- Stiffens the plate on top of a square post where that plate overhangs. Two are used on each of the post's four faces.
- Datum: the corner between the post's face and the plate's underside. The plate reaches 55 mm out; the post's wall is 8 mm thick and runs down freely.
- Bolt heads of 24 mm diameter hang below the plate, 28 mm out, at the face's middle and 138 mm to each side. A key must reach them from below.
- The post's face is flat to 94 mm from its middle.
- Load on each: 16 kN up or down, 28 mm out from the post.
- Painted indoor machine; 640 a year.

Each piece takes 16 kN x 28 mm = 450 N m from the plate into a post wall only 8 mm thick. A tall, slim triangle does this gently: over 182 mm of seam the moment becomes a push and pull of about 3.7 kN. A triangle only 50 mm high would press the wall with more than three times that.

It is 50 mm long, which leaves 5 mm of plate beyond it, 190 mm high and 10 mm thick. Set 80 mm from the face's middle, it stands between the bolts and leaves the key free.

S235 plate is laser-cut, welded on and painted with the column. The inner corner is clipped by 8 mm to clear the seam between post and plate. Both tips end 6 mm blunt, so the weld does not burn them away.

CAD program (FreeCAD, mm):

```python
"""Cap gusset, drawn upside down: from the datum corner x runs out under the plate and y down the post."""

import FreeCAD as App
import Part
from FreeCAD import Vector

GUSSET_W = 50
GUSSET_H = 190
GUSSET_T = 10
GUSSET_TOE = 6
length = GUSSET_W
height = GUSSET_H
t = GUSSET_T
toe = GUSSET_TOE
top = None
clip = 8

profile = Part.makePolygon([
    Vector(clip, 0, 0),
    Vector(length, 0, 0),
    Vector(length, toe, 0),
    Vector(top or toe, height, 0),
    Vector(0, height, 0),
    Vector(0, clip, 0),
    Vector(clip, 0, 0),
])
part = Part.Face(profile).extrude(Vector(0, 0, t))

result = part
Part.show(result)
```
